Users look at cell cultures through an inner door, which also seals the chamber. This part is the door's transparent leaf, and the hinges and latch are mounted on it.

- The chamber's mouth is 560 × 750 mm with R90 corners. A soft lip touches the leaf within 8 mm outside that edge.
- Datum: the mouth's centre. The hinge barrels begin at x = 311; the latch's keeper begins at x = −317.
- Hinges clamp a 5 mm thick edge at v = ±224. Each has a pin at x = 297, with a soft sleeve 6.5 mm in diameter, that carries the weight.
- The latch spindle at (−273, 0) and a sampling plug at (0, 0) each need a 10 mm hole.
- One side sees saturated air at 37 °C, and 180 °C in the sterilising cycle. Ethanol on both.
- It must stay clear after years of wiping, and not break into sharp pieces.
- 1,500 a year.

Clear plastics soften or scratch under 180 °C and years of wiping. Glass does neither. I take 5 mm soda-lime glass and have it toughened, which lets it bear uneven heating and makes it break into small blunt pieces.

Toughened glass can't be worked, so outline and holes come first: cut, edges ground, drilled, then sent to the furnace.

The pane laps the mouth by 30.5 mm all round, 621 × 811 mm with R120.5 corners. The corners are concentric with the mouth's, so the lap is even. That covers the seal's lip and gives the hinges a place outside it. The latch's spindle stands 7 mm inside the mouth's edge, so its hole opens into the chamber and needs a sealing ring round the spindle. At the hinge side 0.5 mm remain to the barrels; at the other, 6.5 mm to the keeper.

The two hinge holes are 7 mm, for the sleeves with 0.5 mm of play. Their edges lie 10 mm from the glass edge, twice the thickness, so that toughening doesn't crack them. The pane weighs 0.491 m² × 5 mm × 2.5 kg = 6.1 kg.

The part in CadQuery (millimetres):

```python
"""Pane."""

import cadquery as cq

CW = 560
CH = 750
CR = 90
PANE_LAP = 30.5
PANE_T = 5
PANE_HOLE = 10
PIN_X = 315.5
LEAF_VS = (-224, 224)
CROSS_PIN, SLEEVE_HOLE = 18.5, 7  # a pin in each hinge carries the pane, through a soft sleeve
PANE_PINS = [(PIN_X - CROSS_PIN, v) for v in LEAF_VS]
KNOB_X = -273

result = (
    cq.Workplane("XY")
    .rect(CW + 2 * PANE_LAP, CH + 2 * PANE_LAP)
    .extrude(PANE_T)
    .edges("|Z")
    .fillet(CR + PANE_LAP)
    .cut(
        cq.Workplane("XY")
        .pushPoints([(0, 0), (KNOB_X, 0)])
        .circle(PANE_HOLE / 2)
        .extrude(PANE_T)
    )
    .cut(
        cq.Workplane("XY")
        .pushPoints(PANE_PINS)
        .circle(SLEEVE_HOLE / 2)
        .extrude(PANE_T)
    )
)
```
